- Fixed sleeve of a push-button three-way valve in an air tool's grip.
- Datum: its seat on the grip. Distances run inward.
- Grip: 14.5 mm seat with a recess 13.1 × 0.8 mm for an 11 × 1 O-ring; vent room, 11.5 mm, to 6.2; thread M11 × 0.75 to 11.2; motor room, 10.2 mm, to 14.7; then the 9 mm supply bore, to be sealed by a 7.5 × 1 O-ring.
- Stem: 4.96 mm, with a waist from 4.2 to 14.6, a 3 × 1 O-ring at 15.9, which seals off the supply at rest and leaves the bore when pressed, and a flange resting at 17. It moves in 3.2 mm. At rest the motor room vents; pressed, it is fed. The vent must shut first.
- Button: its 10.5 mm hub ends 5.8 mm outside the seat and must stop after 3.2 mm.
- Each way needs at least the 7 mm² of a 3 mm hole.
- 6.9 bar, wet air with rust flakes.
- 8,000 a year.

Brass, because the air is wet and a rusty bore would jam the stem. C360 also turns and cross-drills cleanly.

The hole positions time the valve. Eight 1.5 mm vent holes sit at 5 mm, so their far edge is at 5.75 and the stem covers them after 5.75 − 4.2 = 1.55 mm. The full 5 mm bore ends at 16.5, so the supply opens after 16.5 − 14.6 = 1.9 mm. The two are never open together.

Four 2.5 mm holes at 13.1 serve the motor room. The rows give 14 and 20 mm², well above the 7 asked. Turned waists of 8 and 7 mm let air reach every hole.

The thread fills the neck between vent room and motor room. One O-ring is squeezed under the 14 mm flange, the other sits in a groove near the inner end.

Outside, a hexagon of 13 mm takes the spanner. Its recess, 11.2 mm wide and 2.4 mm deep, lets the hub in and stops it at 5.8 − 3.2 = 2.6 mm outside the seat.

CAD program (FreeCAD, mm):

```python
"""Valve bushing."""

import math

import FreeCAD as App
import Part
from FreeCAD import Vector


class Thread:
    def __init__(self, d, pitch):
        self.d, self.pitch = d, pitch


class Seal:
    def __init__(self, bore, cord, root):
        self.bore, self.cord, self.root = bore, cord, root


BARREL_D = 45
FLOAT = 0.2
BUSHING_AF, BUSHING_D, BUSHING_HEAD, BUSHING_FLANGE = 13, 14, 5, 1
BUTTON_GAP = 0.8
STROKE, VALVE_BORE, VALVE_THREAD, BUSHING_LENGTH, RECESS_D = 3.2, 5, Thread(11, 0.75), 17, 11.2  # M11 x 0.75, 2 N m with thread sealant
VENT_ROOM_END = 6.2
CHAMBER_D = 9
VALVE_THREAD_END = 10
VALVE_CORE_DEPTH = 14.7
VENT_WAIST_D, VENT_HOLES, VENT_HOLE_D, VENT_HOLE_AT = 8, 8, 1.5, 5
FEED_WAIST_D, FEED_HOLES, FEED_HOLE_D, FEED_HOLE_AT = 7, 4, 2.5, 13.1
Z_HUB = -BUSHING_HEAD - BUTTON_GAP
HEAD_SEAL = Seal(11, 1, 10.7)
NOSE_SEAL, NOSE_SEAL_AT = Seal(7.5, 1, 7.5), 15.8


def seal_groove(seal, at):
    """Root diameter and both flanks of an O-ring's groove."""
    half = 1.3 * seal.cord / 2
    return seal.root, at - half, at + half


def rod(d, start, end, edge=0.3):
    """The outline of a plain round with broken edges."""
    return [(d - 2 * edge, start), (d, start + edge), (d, end - edge), (d - 2 * edge, end)]


def steps(start, *rounds):
    """The outline of square steps, each given by its diameter and its end."""
    starts = [start, *[end for _, end in rounds]]
    return [row for (d, end), z in zip(rounds, starts) for row in ((d, z), (d, end))]


def half_section(outline):
    """What lies between a turned outline and its axis."""
    rows = [(0, outline[0][1]), *outline, (0, outline[-1][1]), (0, outline[0][1])]
    return Part.Face(Part.makePolygon([Vector(d / 2, 0, z) for d, z in rows]))


def turn(outline):
    return half_section(outline).revolve(Vector(0, 0, 0), Vector(0, 0, 1), 360)


def ring(outside, inside, length, start=0):
    base = Vector(0, 0, start)
    return Part.makeCylinder(outside / 2, length, base).cut(Part.makeCylinder(inside / 2, length, base))


def flats(count, distance, start, end):
    """Mills flats at that distance from the axis."""
    radius = distance / math.cos(math.pi / count)
    angles = [2 * math.pi * i / count for i in range(count)]
    corners = [Vector(radius * math.cos(a), radius * math.sin(a), start) for a in angles]
    prism = Part.Face(Part.makePolygon(corners + corners[:1])).extrude(Vector(0, 0, end - start))
    return Part.makeCylinder(BARREL_D, end - start, Vector(0, 0, start)).cut(prism)


def cross_hole(d, z, angle=0):
    hole = Part.makeCylinder(d / 2, BARREL_D, Vector(0, -BARREL_D / 2, z), Vector(0, 1, 0))
    return hole.rotated(Vector(0, 0, 0), Vector(0, 0, 1), angle)


BUSHING = [(BUSHING_AF - 0.2, -BUSHING_HEAD), (BUSHING_D, 0.5 - BUSHING_HEAD), (BUSHING_D, 0), (VALVE_THREAD.d, 0),
           *rod(VALVE_THREAD.d, 0, VALVE_THREAD_END, 0.5)[2:], *steps(VALVE_THREAD_END, (CHAMBER_D - 0.15, BUSHING_LENGTH))]
BUSHING_BORE = [*steps(-BUSHING_HEAD, (RECESS_D, Z_HUB + STROKE), (VALVE_BORE, BUSHING_LENGTH - 0.5)), (VALVE_BORE + 0.6, BUSHING_LENGTH)]
BUSHING_GROOVES = [seal_groove(NOSE_SEAL, NOSE_SEAL_AT), (FEED_WAIST_D, VALVE_THREAD_END, VALVE_CORE_DEPTH - FLOAT), (VENT_WAIST_D, 1.2, VENT_ROOM_END), (HEAD_SEAL.root, 0, 1.5)]
BUSHING_PORTS = [(VENT_HOLES, VENT_HOLE_D, VENT_HOLE_AT), (FEED_HOLES, FEED_HOLE_D, FEED_HOLE_AT)]

bushing = turn(BUSHING)
bushing = bushing.cut(flats(6, BUSHING_AF / 2, -BUSHING_HEAD, -BUSHING_FLANGE))
for d, start, end in BUSHING_GROOVES:
    bushing = bushing.cut(ring(d + 10, d, end - start, start))
bushing = bushing.cut(turn(BUSHING_BORE))
for count, d, z in BUSHING_PORTS:
    for angle in range(0, 180, 360 // count):
        bushing = bushing.cut(cross_hole(d, z, angle))

result = bushing.removeSplitter()
Part.show(result)
```
